- Helps the right leg of a jumping robot carry its weight, so that the hip motor does not overheat while crouching.
- Sits round the joint between thigh and shank. The angle between them closes from 144 degrees (stretched) to 20 (crouched), and closing must wind the spring up.
- Torque wanted: about 6 N m crouched, and still a little when stretched, so that nothing rattles.
- Space: 54 mm between two bearing bosses; braces pass about 30 mm from the axis. A sleeve of 32 mm diameter lies round the joint's pin, inside the coil.
- Anchors: one eye on the thigh, 85 mm along the leg from its tangent point and 8.6 mm from the inboard boss; one on the shank, 55 mm along and 49 mm from that boss. Both legs run 20 mm off the axis, on the outside of the bend: the shank's parallel to the shank, the thigh's leaning 11 degrees in toward the thigh's middle line, to pass under the eye of a guide link. The eyes are 6 mm long and bored to suit.
- Life: a million strokes, indoors.
- 5 a year.

The joint closes by 124 degrees, and torque must grow from nearly nothing to about 6 N m. That calls for a soft spring with many turns: about 45 N mm per degree.

The eyes lie 20 mm off the axis, which sets a mean diameter of 40 mm in place, with the joint at 90 degrees. Wire of 4.2 mm in 9.3 turns there gives the rate and takes up 45 of the 54 mm. Wound up by 12 degrees stretched and 136 crouched, it gives 0.5 and 6.1 N m.

Crouched, the bending stress is 32 × 6,130 / (π × 4.2³) = 843 MPa, or about 920 at the inner fibre with the curvature. Shot-peened wire of grade DH to EN 10270-1, with a strength of 1,710 MPa, bears some 1,060 for a million strokes.

The coil is right-handed, so closing the leg tightens it. Its bore shrinks to 35 mm crouched, clear of the 32 mm sleeve. A free pitch of 4.44 mm leaves room for the part-turn it gains. The straight legs, 92 and 62 mm long, pass through their eyes and stand out 4 mm. Paint keeps rust off.

The program draws the spring in its free shape, to which it is made: 9.1 turns, 40.8 mm mean diameter, 4.44 mm pitch, and the legs 145 degrees apart. In place, with the joint at 90 degrees, the coil is wound up by 66 and the legs stand 79 degrees apart. Made to that shape, it would give only 3.2 N m crouched, and would pull the stretched leg shut with 2.4.

CAD program (CadQuery, mm):

```python
"""Right knee spring."""

import math
import cadquery as cq

THIGH = 226  # hip to inner joint
SHANK = 225  # wheel to inner joint
KNEE = 60  # inner joint to knee, in line with the shank
GUIDE = 232  # pin joint to knee
PIN_REACH, PIN_ANGLE = 106, 45  # pin joint, from the hip
HIP_ANGLE = 91  # thigh from the hip-to-pin line, as it stands


def polar(radius, angle, about=(0, 0)):
    return about[0] + radius * math.cos(math.radians(angle)), about[1] + radius * math.sin(math.radians(angle))


def heading(start, end):
    return math.degrees(math.atan2(end[1] - start[1], end[0] - start[0]))


def linkage(hip_angle):
    """Inner joint, knee and wheel axis, from the hip."""
    inner = polar(THIGH, PIN_ANGLE - hip_angle)
    span = math.dist(inner, PIN_JOINT)
    shank = heading(inner, PIN_JOINT) - math.degrees(math.acos((KNEE**2 + span**2 - GUIDE**2) / (2 * KNEE * span)))
    return inner, polar(KNEE, shank, inner), polar(-SHANK, shank, inner)


PIN_JOINT = polar(PIN_REACH, PIN_ANGLE)
INNER_JOINT, _, WHEEL_AXIS = linkage(HIP_ANGLE)
THIGH_ANGLE = PIN_ANGLE - HIP_ANGLE
SHANK_ANGLE = heading(WHEEL_AXIS, INNER_JOINT)
SPRING_WIRE, SPRING_D, SPRING_PITCH, SPRING_TURNS = 4.2, 40, 4.35, 9  # in place, as it stands
SPRING_PRELOAD = 66  # degrees wound up as it stands
SPRING_LEGS = (92, 62)  # on the thigh, on the shank
SPRING_SPLAY = 11  # the upper leg dips under the guide link's eye
SPRING_WRAP = 360 * SPRING_TURNS + THIGH_ANGLE + 180 + SPRING_SPLAY - SHANK_ANGLE
SPRING_RISE = SPRING_PITCH * SPRING_WRAP / 360
UNWOUND = SPRING_WRAP / (SPRING_WRAP - SPRING_PRELOAD)  # free, the same wire makes fewer and wider turns over the same rise
FREE_D, FREE_PITCH = SPRING_D * UNWOUND, SPRING_PITCH * UNWOUND


def make_spring_left():
    """It starts on +X, where the thigh's leg leaves, and winds clockwise. Drawn in its free shape; in place it is wound up by 66 degrees as the robot stands.

    Z is the joint's axis, and the origin lies 8.6 mm from the inboard boss. The left coil runs outboard toward +Z; the right one, its mirror image, toward -Z.
    """
    coil = cq.Wire.makeHelix(FREE_PITCH, SPRING_RISE, FREE_D / 2, lefthand=True).Edges()[0]
    stretches = 4 * SPRING_TURNS
    cuts = [coil.paramAt(k / stretches) for k in range(stretches + 1)]
    quarters = cq.Wire.assembleEdges([coil.trim(a, b) for a, b in zip(cuts, cuts[1:])])
    spring = (
        cq.Workplane(cq.Plane(origin=coil.positionAt(0), normal=coil.tangentAt(0)))
        .circle(SPRING_WIRE / 2)
        .sweep(quarters, isFrenet=True)
    )
    for end, way, long in zip((0, 1), (-1, 1), SPRING_LEGS):
        tip = spring.faces("%PLANE").faces(cq.selectors.NearestToPointSelector(coil.positionAt(end).toTuple())).val()
        tangent = coil.tangentAt(end)
        along = cq.Vector(tangent.x, tangent.y, 0).normalized() * (way * long)
        spring = spring.union(cq.Workplane(obj=cq.Solid.extrudeLinear(tip, along)))
    return spring


left = make_spring_left()

result = left.mirror("XY")
```
